A vacuum gripper is a cast box closed by a flat plate that carries the suction cups. This part seals the joint between them.
- Box and plate are both 220 x 320 mm with 26 mm corners. The box's rim is milled flat, with a wall 7 mm thick. On the wall's inside a round rib takes each screw; it is 15.4 mm across at the top and flush with the rim.
- Ten M6 screws pass through the joint. From the middle they stand at (±101, ±42), (±101, ±125) and (0, ±151) mm.
- Inside is a vacuum of 0.6 bar, switched with every pack. Air must flow freely from the cups into the box.
- It meets dust, some oil from the air supply and washing water.
- Dealers open the joint to clean the box, and fit it again by hand.
- 1,500 a year and spares.

Both faces are flat, so a flat gasket 1.5 mm thick will do, soft enough to take up milling marks and the slight bow between screws. NBR stands the oil. At this volume a steel-rule die cuts outline, window and holes from strip in one stroke.

The outline follows the box. The window is 184 x 284 mm, which leaves a band 18 mm wide all round. Every screw then sits in the middle of the band, with 5.7 mm of rubber on each side of its 6.6 mm hole. Toward the chamber, the screw's rib backs 4.4 mm of that. A band as narrow as the 7 mm wall would end at the screw holes, so that air could leak in through them, and would be a floppy thing to place by hand. The holes hold it in line while the plate goes on.

Vacuum helps the seal. It acts out to the box's wall, past the band's free inner edge: 206 x 306 mm, less the corners and ribs, is about 61,000 mm², and 0.06 N/mm² on that pulls the plate on with about 3,700 N.

CAD program (OpenSCAD, mm):

```openscad
// Gripper gasket.

$fn = 96;

CLEAR_6 = 6.6;
GRIPPER_SIZE = [220, 320];
GASKET = 1.5;
GRIPPER_CORNER = 26;
GASKET_WINDOW = [for (size = GRIPPER_SIZE) size - 36];
GASKET_WINDOW_CORNER = 8;
CUP_PLATE_SCREWS = [
    for (x = [-101, 101], y = [-125, -42, 42, 125]) [x, y],
    [0, -151],
    [0, 151]
];

module oblong(size, radius) {
    offset(r = radius)
        square([size[0] - 2 * radius, size[1] - 2 * radius], center = true);
}

linear_extrude(height = GASKET)
    difference() {
        oblong(GRIPPER_SIZE, GRIPPER_CORNER);
        oblong(GASKET_WINDOW, GASKET_WINDOW_CORNER);
        for (place = CUP_PLATE_SCREWS)
            translate(place)
                circle(d = CLEAR_6);
    }
```
